- Joins a tiller to the top of a rudder stock and carries the rudder's weight.
- Stock: 50 diameter, stainless, with a key 14 wide, 9 high and 45 long that stands 3.5 proud.
- Heights are from the flange of the plastic bush on which the part turns. The stock ends at 52. A cap of 70 diameter, bolted to the stock, must rest on the part there.
- The tiller is a 20 mm stainless plate, welded on between 4 and 24.
- Torque: 215 N m in steering. If the blade jams while the cylinder pushes at 70 bar, 870 N m.
- The rudder with its stock weighs 24 kg.
- No rattle: it reverses all day. Damp salt air.
- 12 a year.

I turn it from hollow 316 bar, the same steel as stock and tiller, so it welds cleanly. At 52 high it stands on the bush and ends level with the stock, and the cap hangs the rudder from it.

The bore is 50.15, so it slides on by hand. An M10 set screw at 39, above the tiller plate and a quarter turn from the key, takes up that play. The keyway is broached right through, 14 wide and to 28.8 from the axis. An outside diameter of 85 leaves 13.7 of wall behind it.

The key bears on 3.5 × 31 mm at a radius of about 27. Steering gives 215 / 0.0268 / 108 = 74 MPa. A jam at full push gives about 300, over the 205 at which 316 yields. The keyway would bruise, so the pump's relief on that stroke should hold the torque under some 590 N m.

CAD program (CadQuery, mm):

```python
"""Tiller boss."""

import cadquery as cq

STOCK_D = 50
RUDDER_TUBE_Z = (670, 1120)
RUDDER_BUSH_FLANGE = 8
BOSS_D = 85
BOSS_H = 52
TILLER_Z = 1132
TILLER_T = 20
KEY = (14, 9, 45)
HUB_KEYWAY = 28.8

BOSS_Z, TILLER_TOP = RUDDER_TUBE_Z[1] + RUDDER_BUSH_FLANGE, TILLER_Z + TILLER_T

boss = (
    cq.Workplane("XY")
    .circle(BOSS_D / 2)
    .circle((STOCK_D + 0.15) / 2)  # the set screw takes up the play
    .extrude(BOSS_H)
    .edges("%CIRCLE")
    .chamfer(1)
)

keyway = cq.Workplane("XY").box(HUB_KEYWAY, KEY[0], BOSS_H, centered=(False, True, False))
set_screw = (
    cq.Workplane("XZ", origin=(0, 0, TILLER_TOP + 15 - BOSS_Z))
    .circle(10 / 2)
    .extrude(-BOSS_D)
)

result = boss.cut(keyway).cut(set_screw)
```
